- Flat seal under the lid of a motor's connection box, to IP65. 3,000 a year.
- Datum: the middle of the four lid screws, x toward the nose.
- Lid outline: 63 × 98 mm about the datum with 4.5 mm corners, plus a nose 82 wide that reaches x = 36.5.
- Steel spacers, 4.5 across and 1.6 high, stand at (±27, ±44.5) and set the closed gap.
- The box is open from x = −28.4 to 32.5, and to y = ±45.9 between the screws. Its rim is about 3 mm wide.
- A 3.5 mm peg on the lid passes through at (30, 0).
- The lid is thin, with screws up to 89 mm apart, and must stay flat.
- Opened for repairs and closed again.

The gap is fixed at 1.6 mm, so thickness sets the squeeze. A 2 mm sheet is pressed by 20%, enough to follow a cast rim. Harder rubber would bow the lid between its screws, so the silicone is only 30 Shore A.

The outside follows the lid. The opening is 51 × 85 mm with its corners cut off, smaller than the box's on every side, so the rim is covered all round even if the gasket lies slightly off. The cut corners leave at least 6 mm of rubber inside each spacer; outside it there is 2.25 mm.

Four 4.5 mm holes hold the spacers, which in turn place the gasket. A 4 mm hole lets the peg through. All edges are square to the sheet, so a steel-rule die cuts the piece in one stroke.

The part in CadQuery (millimetres):

```python
"""Lid gasket."""

import cadquery as cq

SOFT_GASKET_T, SOFT_GASKET_GAP = 2, 1.6  # 30 Shore A, so that the lid stays flat between its screws
GASKET_SPACER = (3.2, 4.5, SOFT_GASKET_GAP)  # bore, outside, height: sits in the gasket at each lid screw, takes its load and carries the earth from box to lid
LID_SCREW_X, LID_SCREW_Y = 27, 44.5
LID_L = 63
LID_W = 98
LID_NOSE_X = 36.5
LID_NOSE_W = 82
LID_PEG_X = 30
LID_PEG_D = 3.5
PANEL_L = 50
PANEL_W = 84
PANEL_CUT = (8.5, 11.5)
PANEL_X = -1


def mirrored(half):
    """A closed outline from its half on the +y side."""
    return half + [(x, -y) for x, y in reversed(half)]


def panel_corners(inset=0):
    x, y = PANEL_L / 2 - inset, PANEL_W / 2 - inset
    half = [(x, y - PANEL_CUT[1]), (x - PANEL_CUT[0], y), (PANEL_CUT[0] - x, y), (-x, y - PANEL_CUT[1])]
    return mirrored([(PANEL_X + u, v) for u, v in half])


def lid_outline(thickness):
    nose = cq.Workplane("XY").center(LID_NOSE_X / 2, 0).rect(LID_NOSE_X, LID_NOSE_W).extrude(thickness)
    nose_roots = cq.selectors.BoxSelector(
        (LID_L / 2 - 0.1, -LID_NOSE_W / 2 - 0.1, 0.1),
        (LID_L / 2 + 0.1, LID_NOSE_W / 2 + 0.1, thickness - 0.1),
    )
    return (
        cq.Workplane("XY")
        .rect(LID_L, LID_W)
        .extrude(thickness)
        .edges("|Z")
        .fillet(LID_L / 2 - LID_SCREW_X)
        .union(nose)
        .edges("|Z")
        .edges(nose_roots)
        .fillet(1)
        .edges("|Z and >X")
        .fillet(2)
    )


opening = cq.Workplane("XY").polyline(panel_corners(-0.5)).close().extrude(SOFT_GASKET_T).edges("|Z").fillet(2)

result = (
    lid_outline(SOFT_GASKET_T)
    .cut(opening)
    .faces(">Z")
    .workplane(origin=(0, 0, 0))
    .rect(2 * LID_SCREW_X, 2 * LID_SCREW_Y, forConstruction=True)
    .vertices()
    .hole(GASKET_SPACER[1])
    .faces(">Z")
    .workplane(origin=(LID_PEG_X, 0, 0))
    .hole(LID_PEG_D + 0.5)
)
```
